This plate holds the right side of a trainer's pedal drive; 800 a year, indoors. Datum: floor under the crank axis, x toward the user, z up.

It stands on a tube (x -230 to 105, top z 66) and a tray (top z 15), over a 25 x 20 bar at x -374. It carries:
- 52 mm bearing housing at (0, 320), loaded 3.9 kN downward;
- three 14 mm bosses 68 from it, at 0, 72 and 216°;
- M5 countershaft bolt (-190, 190);
- M6 idler axle, sliding (-163, 276) to (-133, 242);
- motor (-325, 78): four M5 on a 70 circle, 20 mm pulley through, 3 mm shift either way toward the countershaft;
- 6 mm pin (-5.5, 451), a 40 mm tube leaning 32° dipping in above;
- six M5 posts, 12.5 inside the housing outline: radius 154 about the crank, 75 about (-327, 95);
- 32 mm cable hole (-258, 62); M3 sensor (-31, 234), socket (-8, 417).

The belts run true only if crank, countershaft, idler and motor keep their places, so all of them sit in one laser-cut sheet of 3 mm S235. Idler and motor get slots along their adjusting lines; the rest are round holes. The countershaft hole is 6.4 mm for a pressed-in nut, so the bolt can be turned from the other side alone.

The plate is cut away to stand on the tube from x -230 to -92, a weld line of 138 mm. Taking the whole load on that line alone, 3.9 kN × 161 mm over 3.04 × 138² / 6 gives 65 MPa of bending. The direct load adds 3.9 kN over 3.04 × 138, or 9 MPa, which makes 74 MPa at the heel: under a third of the 235 MPa at which S235 yields. The inside corner where the plate swings out from this heel toward the crank would gather stress, so I round it to 40 mm.

The edge stays 6.5 mm inside the housing outline, which leaves room for a cover. A notch in the rim lets the leaning tube dip in.

The model, in CadQuery:

```python
"""Drive plate right, drawn flat from the brief's datum: X toward the user, Y up (the brief's z), Z toward the user's left, with the outer face on Z = 0."""

import math
import cadquery as cq

T15 = 1.52
T3 = 3.04
CLINCH_HOLE = {4: 5.4, 5: 6.4}
CLEAR = {3: 3.4, 4: 4.5, 5: 5.5, 6: 6.6, 8: 9, 10: 11}
TRAY_Z = 12
FLOOR = TRAY_Z + T3
FRONT_FOOT, FOOT_BAR = (-374, 185), (25, 394, 20)
NOSE, NOSE_R = (-327, 95), 75
SPINE_H = 50
SPINE_START = -230
REAR = (222, 41)
SPINE_FOOT = REAR[1] - SPINE_H / 2
SPINE_TOP = SPINE_FOOT + SPINE_H
CABLE_WAY, CABLE_WAY_D = (-258, 62), 32
CRANK, HOUSING_R, BELLY_ANGLE, HEEL_X, HEEL_R = (0, 320), 154, 23, -92, 40
WAIST_AT, WAIST_ANGLE, WAIST_R = 215, 150.5, 60
BAND_INSET = 3
POST_D = 16
PLATE_INSET = 6.5
RING_BOLT_R = 68
RING_BOLT_ANGLES = (72, 0, 216)
RING_BOSS_D = 14
MOTOR = (-325, 78)
MOTOR_BOLT_R = 35
COUNTER, IDLER, ADJUST = (-190, 190), (-142, 252), 3
IDLER_WAY, IDLER_SLOT = -48, (-32, 14)  # from a slack belt to 4.4 per cent of stretch
HOUSING_D = 52
INDEX_R = 92
INDEX_ANGLE = 250
SENSOR_HOLES = 12
LEAN = 32
COLUMN_X = -74
INNER_W = 40
OUTER_MITRE = 30
INNER_FOOT = 253
DOWN = 135
GAS_FOOT = 108
GAS_PIN = 6
FOOT_SOCKET = (-58, 78)


def polar(r, angle, about=(0, 0)):
    return about[0] + r * math.cos(math.radians(angle)), about[1] + r * math.sin(math.radians(angle))


def tan(angle):
    return math.tan(math.radians(angle))


def heading(a, b):
    return math.degrees(math.atan2(b[1] - a[1], b[0] - a[0]))


def chained(turns, closed):
    """Arcs (start, middle, end) and sharp corners, with straight lines from each to the next."""
    edges = []
    for i, (start, middle, end) in enumerate(turns):
        if (end - start).Length > 1e-6:
            edges.append(cq.Edge.makeThreePointArc(start, middle, end))
        if closed or i < len(turns) - 1:
            edges.append(cq.Edge.makeLine(end, turns[(i + 1) % len(turns)][0]))
    return edges


def path(*corners, closed=False):
    """Edges through corners (x, y), rounded where a radius is given: (x, y, radius)."""
    points, turns = [cq.Vector(c[0], c[1]) for c in corners], []
    for i, (corner, p) in enumerate(zip(corners, points)):
        if len(corner) == 2:
            turns.append((p, p, p))
            continue
        a, b = (points[i - 1] - p).normalized(), (points[(i + 1) % len(points)] - p).normalized()
        half = math.acos(a.dot(b)) / 2
        run = corner[2] / math.tan(half)
        turns.append((p + a * run, p + (a + b).normalized() * (corner[2] * (1 / math.sin(half) - 1)), p + b * run))
    return chained(turns, closed)


def wrap(*circles, closed=True):
    """Edges of a cord laid round circles (x, y, radius): anticlockwise, or clockwise where the radius is negative."""
    ways = [heading(a, b) - math.degrees(math.asin((b[2] - a[2]) / math.dist(a[:2], b[:2]))) for a, b in zip(circles, circles[1:] + circles[:1])]
    turns = []
    for i, (x, y, r) in enumerate(circles):
        sweep = (ways[i] - ways[i - 1]) % 360 - 360 * (r < 0)
        turns.append(tuple(cq.Vector(*polar(r, ways[i - 1] - 90 + sweep * part, (x, y))) for part in (0, 0.5, 1)))
    return chained(turns, closed)


def filled(edges):
    """A plate of the sheet's thickness within the edges."""
    return cq.Workplane(obj=cq.Wire.assembleEdges(edges)).toPending().extrude(T3)


def outline(*corners):
    return filled(path(*corners, closed=True))


def by_column(x, y):
    """Where a point of the column's frame lies, seen from the side."""
    return polar(x, -LEAN, polar(y, 90 - LEAN, CRANK))


def column_way(r=1):
    """The room that the lowered inner column takes of the leg housing's edge, seen from the side.."""
    front, back = COLUMN_X - INNER_W / 2 - 2, COLUMN_X + INNER_W / 2 + 2
    low = lambda x: INNER_FOOT - DOWN - 1.5 + (x - COLUMN_X) * tan(OUTER_MITRE)
    return outline(*[(*by_column(x, low(x) + up), r) for x, up in ((front, 0), (back, 0), (back, 30), (front, 30))])


def waist_and_nose(inset):
    return (*polar(WAIST_AT, WAIST_ANGLE, CRANK), -WAIST_R - inset), (*NOSE, NOSE_R - inset)


def belly(inset, x):
    """The point at x on the housing's underside."""
    touch = polar(HOUSING_R - inset, BELLY_ANGLE - 90, CRANK)
    return x, touch[1] + (x - touch[0]) * tan(BELLY_ANGLE)


def housing_outline(inset, heel_x, bottom):
    front = NOSE[0] - NOSE_R + inset
    throat = (heel_x + HEEL_R, belly(inset - HEEL_R, heel_x + HEEL_R)[1], -HEEL_R)  # it spreads the pedal load at the heel
    return filled(wrap((front, bottom, 0), (heel_x, bottom, 0), throat, (*CRANK, HOUSING_R - inset), *waist_and_nose(inset)))


RING_BOLTS = [polar(RING_BOLT_R, a, CRANK) for a in RING_BOLT_ANGLES]


def foot_bar_notch():
    left, right, top = FRONT_FOOT[0] - FOOT_BAR[0] / 2 - 0.2, FRONT_FOOT[0] + FOOT_BAR[0] / 2 + 0.2, FLOOR + FOOT_BAR[2] + 0.1
    return outline((left, 0), (right, 0), (right, top), (left, top))


MOTOR_ANGLE = heading(MOTOR, COUNTER)
MOTOR_BOLTS = [polar(MOTOR_BOLT_R, MOTOR_ANGLE + 90 * i, MOTOR) for i in range(4)]
INDEX_SCREWS = [(x + i * SENSOR_HOLES / 2, y) for x, y in [polar(INDEX_R, INDEX_ANGLE, CRANK)] for i in (-1, 1)]
SOCKET_SCREWS = [by_column(FOOT_SOCKET[0] + i * SENSOR_HOLES / 2, FOOT_SOCKET[1]) for i in (-1, 1)]


def make_drive_plate_right():
    """One of the two plates that the leg drive runs between."""
    plate = (
        housing_outline(PLATE_INSET, HEEL_X, FLOOR)
        .cut(outline((SPINE_START - 0.5, 0), (0, 0), (0, SPINE_TOP), (SPINE_START - 0.5, SPINE_TOP)))
        .cut(foot_bar_notch())
        .cut(column_way())
    )
    round_holes = (
        ([by_column(COLUMN_X, GAS_FOOT)], GAS_PIN_HOLE),
        (POSTS, CLEAR[5]),
        ([COUNTER], CLINCH_HOLE[5]),
        ([CABLE_WAY], CABLE_WAY_D),
        # For a bearing housing and the ring bosses.
        ([CRANK], HOUSING_D + 0.2),
        (RING_BOLTS, RING_BOSS_D + 0.2),
        (INDEX_SCREWS + SOCKET_SCREWS, CLEAR[3]),
    )
    for places, d in round_holes:
        plate = plate.pushPoints(places).circle(d / 2).cutBlind(T3)
    return (
        plate.pushPoints([polar(sum(IDLER_SLOT) / 2, IDLER_WAY, IDLER)])
        .slot2D(IDLER_SLOT[1] - IDLER_SLOT[0] + CLEAR[6], CLEAR[6], IDLER_WAY)
        .cutBlind(T3)
        .pushPoints([MOTOR])
        .slot2D(2 * ADJUST + 26, 26, MOTOR_ANGLE)
        .cutBlind(T3)
        .pushPoints(MOTOR_BOLTS)
        .slot2D(2 * ADJUST + CLEAR[5], CLEAR[5], MOTOR_ANGLE)
        .cutBlind(T3)
    )


def on_band(inset):
    """Places along the housing's edge: handle bottom, handle top, before the column, under its foot cover, back, underside."""
    line = wrap(*waist_and_nose(inset), closed=False)[1]
    slope = heading(line.endPoint().toTuple(), line.startPoint().toTuple())
    spots = [(NOSE[0] - NOSE_R + inset, 46), polar(49, slope, polar(NOSE_R - inset, slope + 90, NOSE))]
    spots += [polar(HOUSING_R - inset, a, CRANK) for a in (107, 44, -22)]
    spots += [polar(-150, BELLY_ANGLE, polar(HOUSING_R - inset, BELLY_ANGLE - 90, CRANK))]
    return spots


POSTS = on_band(BAND_INSET + T15 + POST_D / 2)
GAS_PIN_HOLE = GAS_PIN + 0.5

result = make_drive_plate_right()
```
